The lower side member of a welded machine cabinet keeps the frame square when somebody leans on the deck.
- It joins a front and a rear leg, each 50 mm square, with 500 mm between their facing sides.
- Its top face is 235 mm above the floor; a 1.5 mm side panel stands on it near the outer edge.
- A 1.5 mm floor panel meets its inner face, 139 mm above the floor.
- The top face of the right-hand one also carries two M6 earth studs.
- Below it there is free room down to 105 mm above the floor.
- Load: 300 N pushed along the sill at the top rail, 740 mm up, shared by four legs.

The cabinets need 60 of these a year, for indoor use.

The job is stiffness at the corners, so I use some of the height that is free. The sill is S235 tube, 50 mm wide to match the legs and 100 mm high, with a 2 mm wall. Upright, it is about five times as stiff as a 50 mm square tube of the same wall, and it gives each leg a 100 mm seam.

Each leg takes 75 N of the push. From the top rail to the sill's middle, at 185 mm, that is 75 x 555 = 42 N m, and the sill sees under 3 MPa. The frame's squareness decides here, not its strength.

It is sawn square to 500 mm and has no holes. The panels and studs are welded to plain faces, so left and right are the same piece. It is powder coated after welding.

The part in build123d (millimetres):

```python
"""Side sill."""

from functools import cache
from build123d import *

CAB_D = 600
TUBE, TUBE_WALL, TUBE_R = 50, 2, 4
OPEN_D = CAB_D - 2 * TUBE
SILL_H = 100


def square_tube(w, h, wall, r, length):
    """Tube along x about the origin, w along y and h along z."""
    with BuildSketch(Plane.YZ) as s:
        RectangleRounded(w, h, r)
        RectangleRounded(w - 2 * wall, h - 2 * wall, r - wall, mode=Mode.SUBTRACT)
    extrude(s.sketch, amount=length / 2, both=True)


@cache
def make_side_sill():
    with BuildPart() as p:
        square_tube(TUBE, SILL_H, TUBE_WALL, TUBE_R, OPEN_D)
    return p.part


result = make_side_sill()
```
